When the pool cleaner runs into a ladder or a step, something has to roll it clear before the disc it rides on gets wedged. That is this part's job.

It turns freely on the hose tube, which leans forward 45 degrees. Stations run up that tube from a point 8 mm ahead of the disc's centre and 42 mm above the floor. The disc reaches 220 mm ahead of its centre; touch a ladder at least 70 mm before it does. Stay below 400 mm above the floor.

The tube is 39.8 mm across at station 249 and 39.2 mm at 284.4. There a groove of 36.2 mm begins, with a square lower side; from 286.6 it opens at 45 degrees to 38 mm. The hose cuff starts at 300, on a 39.2 mm spigot that the part must pass over. A nut ends at 247, and the tube can slide 0.8 mm down into it; don't rub on it.

Allow 10 N against the outer edge. Sand, sun and chlorine; removable by hand; 30,000 a year.

Polyethylene slides on wet acetal or steel, bends without breaking and is cheap to injection mould, so I use HDPE, in a grade stabilised against sun and chlorine. The part is a wheel 300 mm across. On the leaning tube its front edge comes about 84 mm ahead of the disc, and its top stays near 339 mm.

Three arched spokes, 2.3 mm thick with ribs beneath, let the edge give in a knock. A bead inside the rim thickens it to about 5 mm at the lower edge and keeps it round. I estimate that it yields at 18 N between two spokes, to be tested.

The hub is 50 mm across and 38.6 mm long. It runs on twelve ribs, with about 0.2 mm of play a side, and slits in its skirt let sand out. The ring at its top lies over the groove and doesn't touch the tube.

Three fingers snap into the tube's groove. They spread by 1.3 mm over the spigot, a strain of up to 3 per cent at the inner corners of their curved roots, which HDPE bears. The groove's square side then keeps the hub 1 to 2 mm off the nut, and a firm pull frees it.

The part in build123d (millimetres):

```python
"""Deflector. Its z runs up the tube from the hub's lower end, which sits at station 249."""

import math
from build123d import *

shut_off = 3.5
hose_d = 38
spigot_r, tube_neck_r = hose_d / 2 + 0.6, 19
journal_r, journal_play = spigot_r + 0.3, 0.2  # at the nut's tip; under the deflector it narrows to the spigot's size
hub_length = 38.6
hub_r = 25
hub_wall = 2.4
hub_slit_angle, hub_slit_w, hub_slit_h = -34, 3, 14.5
hub_rib_angle = 45  # to each side of a spoke
finger_w, finger_root, finger_lip, catch = 14, 19.5, 3, 0.7
finger_slit_w, finger_slit_y = 1.6, finger_w / 2 + 1.1
spoke_line = [(23, 18), (60, 21), (95, 31.3), (120, 38.4), (133, 35.7), (143, 27.3), (148.6, 18.5), (150.3, 13)]
spoke_t = 2.3
spoke_count = 3
window_edge = [(27, 18), (45, 14.5), (75, 14), (105, 14), (124, 17), (135, 27), (137.5, 44), (130, 67.5), (110.4, 96.9)]
window_r = (27.5, 146.9)
bead_r, bead_top = (144.8, 145.2), 22.5  # inside the rim: its bore at the top and at the lower edge


def inset_points(points, inset):
    """The corners of a closed line, moved inward."""
    ring = [Vector(*p) for p in points]
    turn = math.copysign(1, sum(a.cross(b).Z for a, b in zip(ring, ring[1:] + ring[:1])))
    moved = []
    for before, here, after in zip(ring[-1:] + ring, ring, ring[1:] + ring[:1]):
        m, n = (Vector(0, 0, turn).cross(way.normalized()) for way in (here - before, after - here))
        moved.append(here + (m + n) * (inset / (1 + m.dot(n))))
    return moved


def outline(*runs, inset=0, on=Plane.XZ):
    """A face bounded by corners (tuples) and smooth runs (lists); one run alone closes on itself."""
    runs = [run if isinstance(run, list) else [run] for run in runs]
    points = list(dict.fromkeys(p for run in runs for p in run))
    place = dict(zip(points, inset_points(points, inset)))
    edges = [Edge.make_spline([place[p] for p in run], periodic=len(runs) == 1) for run in runs if len(run) > 1]
    if len(runs) > 1:
        edges += [Edge.make_line(place[a[-1]], place[b[0]]) for a, b in zip(runs, runs[1:] + runs[:1]) if a[-1] != b[0]]
    return on * Face(Wire(edges))


def beside(line, by):
    """An open line moved to its left."""
    moved = []
    for k, (x, y) in enumerate(line):
        (x0, y0), (x1, y1) = line[max(k - 1, 0)], line[min(k + 1, len(line) - 1)]
        length = math.hypot(x1 - x0, y1 - y0)
        moved.append((x - by * (y1 - y0) / length, y + by * (x1 - x0) / length))
    return moved


def rib_sections(*rows, turn=0):
    """Sections of a radial rib or slot, from rows of height, inner and outer radius, and half thickness."""
    return [outline((r0, -t), (r1, -t), (r1, t), (r0, t), on=Plane.XY.offset(z)).rotate(Axis.Z, turn) for z, r0, r1, t in rows]


def slit_sections(floor, end, w, reach, turn=0, y=0, angle=2):
    """Sections of a slit that is w wide at its floor, and opens by angle a side toward its end."""
    wider = abs(end - floor) * math.tan(math.radians(angle))
    return [(Pos(0, y) * section).rotate(Axis.Z, turn) for section in rib_sections((floor, *reach, w / 2), (end, reach[0] - wider, reach[1], w / 2 + wider))]


def finger_slits():
    return [slit_sections(finger_root, hub_length + 2, finger_slit_w, (14, hub_r + 0.5), k * 360 / spoke_count, way * finger_slit_y, shut_off) for k in range(spoke_count) for way in (1, -1)]


underside = beside(spoke_line, -spoke_t)
half_turn, lip, ring_r = 180 / spoke_count, hub_length - finger_lip, spigot_r + journal_play
upper = [tuple(Vector(x, -y).rotate(Axis.Z, 2 * half_turn))[:2] for x, y in reversed(window_edge)]
outer, inner = (tuple(Vector(r, 0).rotate(Axis.Z, half_turn))[:2] for r in reversed(window_r))
window = [*window_edge, outer, *upper, inner]
rim_r, rim_low = spoke_line[-1]
bead_face = [(bead_r[0], bead_top), (bead_r[1], rim_low)]
with BuildPart() as keel:
    revolve(outline([(20, 9.5), (70, 15.5), (105, 28.5), (134, 33)], beside(spoke_line, -spoke_t / 2)[4::-1]), Axis.Z)
    with BuildPart(mode=Mode.INTERSECT):
        for y in (-9, 9):
            extrude(outline((y - 0.7, 8), (y + 0.7, 8), (y + 1.2, 41), (y - 1.2, 41), on=Plane.YZ), 150, dir=(1, 0, 0))
with BuildPart() as windows:
    for k in range(spoke_count):
        loft([outline(window, inset=-more, on=Plane.XY.offset(z)).rotate(Axis.Z, k * 2 * half_turn) for z, more in ((10, -0.25), (45, 0.7))])
    revolve(outline(*bead_face, (rim_r + 1, rim_low), (rim_r + 1, bead_top)), Axis.Z, mode=Mode.SUBTRACT)
with BuildPart() as deflector:
    # An arched shell; three windows leave its spokes and rim
    revolve(outline(spoke_line, (underside[-1][0], rim_low), underside[-2::-1]), Axis.Z)
    add(windows.part, mode=Mode.SUBTRACT)
    # A bead inside the rim keeps it round against steps and ladders
    revolve(outline(*bead_face, (rim_r - 1, rim_low), (bead_r[0] + 1, bead_top)), Axis.Z)
    with PolarLocations(0, spoke_count):
        add(keel.part)
    # Hub; twelve ribs in it run on the tube, and a ring at its top lies round the groove, clear of it
    revolve(outline((0, 0), (hub_r - 0.2, 0), (hub_r, 17), (hub_r - 0.3, hub_length - 0.6), (hub_r - 0.9, hub_length), (0, hub_length)), Axis.Z)
    with BuildPart(mode=Mode.SUBTRACT):
        revolve(outline((0, -1), (hub_r - hub_wall + 0.1, -1), (hub_r - hub_wall - 0.3, lip), (ring_r, lip), (ring_r, hub_length + 1), (0, hub_length + 1)), Axis.Z)
        with BuildPart(mode=Mode.SUBTRACT):
            for k in range(spoke_count):
                for way in (1, -1):
                    loft(rib_sections((0, 18, 24, 0.7), (lip + 1, 18, 24, 1.05), turn=k * 2 * half_turn + way * hub_rib_angle))
                    loft([(Pos(0, way * finger_slit_y) * s).rotate(Axis.Z, k * 2 * half_turn) for s in rib_sections((0, 16, 23, 0.55), (finger_root + 1, 16, 23, finger_slit_w / 2 - 0.05))])
            revolve(outline((0, 0), (journal_r + journal_play + 0.4, 0), (journal_r + journal_play, 0.5), (ring_r, lip), (ring_r, lip + 1), (0, lip + 1)), Axis.Z, mode=Mode.SUBTRACT)
    # Three fingers snap in below the spigot, and are pulled off by hand
    with BuildPart():
        revolve(outline((ring_r + 1, lip), (tube_neck_r - catch + 0.2, lip), (tube_neck_r - catch, lip + 0.2), (tube_neck_r - catch, hub_length - catch - 0.4), (tube_neck_r + 0.4, hub_length), (ring_r + 1, hub_length)), Axis.Z)
        with BuildSketch():
            with PolarLocations(tube_neck_r, spoke_count):
                Rectangle(10, finger_w + 2)
        extrude(amount=hub_length, mode=Mode.INTERSECT)
    for slit in finger_slits():
        loft(slit, mode=Mode.SUBTRACT)
    # Slits in the skirt let sand out
    for k in range(spoke_count):
        loft(slit_sections(hub_slit_h, -1, hub_slit_w - 0.5, (21, 27), k * 2 * half_turn + hub_slit_angle), mode=Mode.SUBTRACT)

result = deflector.part
```
